One small gear should serve four brushed motors in a floor robot, so we need 240,000 a year.

It sits on a 2 mm steel shaft with a flat 0.6 mm from the axis. In three gearboxes it drives a 30-tooth wheel at 12.9 mm centres, profile shift −0.3. In the fourth it drives a 21-tooth wheel at 10.38 mm centres, with no shift. All are module 0.6, 20°, with faces 5 mm wide, and of nylon. Beyond those faces there is 0.5 mm of room at one end and at least 0.8 mm at the other.

The worst motor stalls at 50 mN m and runs at 12,000 rpm. The boxes are greased and closed. The gear must go on by a straight push and must not slip.

The centres settle the tooth count: 2 × 12.9 / 0.6 − 30 = 13. A 20° gear with 13 teeth is undercut unless it is shifted by about 0.24, so it gets +0.3. That also balances the −0.3 of the 30-tooth wheel, and adds the 0.18 mm found in the shorter pair's centres.

At stall the teeth carry 50 / 3.9 = 12.8 N. Over a 5 mm face, with a form factor of about 0.3, that is 14 MPa, which acetal bears easily. Acetal also runs well against nylon, and moulding gives teeth and bore in one shot.

The D-shaped bore is 1.98 mm, so the press fit strains the plastic by only 1%. More could crack it in time. The flat carries the torque, and the grip merely keeps the gear in place. Some 2.3 mm of material remains between bore and tooth roots. The gear is 5.6 mm long and overhangs its partner slightly at both ends, so small errors in height cost no face width.

The model, in OpenSCAD:

```openscad
// Pinion. z = 0 is the outside of the gearbox's 2 mm wall; the driven wheel's face runs from z = 2.5 to 7.5.

$fn = 96;

PINION_GRIP = 0.02;  // of a flatted 2 mm shaft in acetal: 1% of strain; the flat carries the torque
MODULE = 0.6;
SHIFT = 0.3;
BACKLASH = 0.1;
PINION_TEETH = 13;
FACE = 5;
MOTOR_SHAFT = 2;
MOTOR_FLAT = 0.6;
CASE_WALL = 2;
LOW = CASE_WALL + 0.5;
eps = 0.01;

function polar(r, angle) = r * [cos(angle), sin(angle)];

// The points of an arc from p to r through q, shorter than a half turn.
function arc(p, q, r, steps = 12) =
    let (
        u = q - p,
        v = r - p,
        centre = p + [v.y * (u * u) - u.y * (v * v), u.x * (v * v) - v.x * (u * u)] / (2 * (u.x * v.y - u.y * v.x)),
        from = atan2(p.y - centre.y, p.x - centre.x),
        to = atan2(r.y - centre.y, r.x - centre.x),
        sweep = (to - from + 540) % 360 - 180
    )
    [for (i = [0 : steps]) centre + polar(norm(p - centre), from + sweep * i / steps)];

// A shaft's section with one flat, at width from the axis.
module flatted(d, width) {
    intersection() {
        circle(d = d);
        translate([-d, width - 2 * d]) square(2 * d);
    }
}

// A 20 degree gear, with a tooth on +x. Each flank is one arc, within 0.02 mm of the involute on this pinion; cut the mould to the true involute.
module teeth(count, shift) {
    angle = 20;
    pitch_r = MODULE * count / 2;
    base = pitch_r * cos(angle);
    tip = pitch_r + MODULE * (0.95 + shift);
    root = pitch_r - MODULE * (1.25 - shift);
    middle = (pitch_r + tip + root) / 3;

    function involute(r) = tan(acos(base / r)) - acos(base / r) * PI / 180;
    at_base = (MODULE * (PI / 2 + 2 * shift * tan(angle)) - BACKLASH / 2) / (2 * pitch_r) + involute(pitch_r);
    function half(r) = (at_base - involute(max(r, base))) * 180 / PI;

    polygon([
        for (k = [0 : count - 1])
            let (a = 360 * k / count)
            each concat(
                arc(polar(root, a - half(root)), polar(middle, a - half(middle)), polar(tip, a - half(tip))),
                arc(polar(tip, a + half(tip)), polar(middle, a + half(middle)), polar(root, a + half(root)))
            )
    ]);
}

module pinion() {
    difference() {
        translate([0, 0, LOW - 0.2])
            linear_extrude(FACE + 0.6) teeth(PINION_TEETH, SHIFT);
        translate([0, 0, LOW - 0.2 - eps])
            linear_extrude(FACE + 0.6 + 2 * eps) flatted(MOTOR_SHAFT - PINION_GRIP, MOTOR_FLAT);
    }
}

pinion();
```
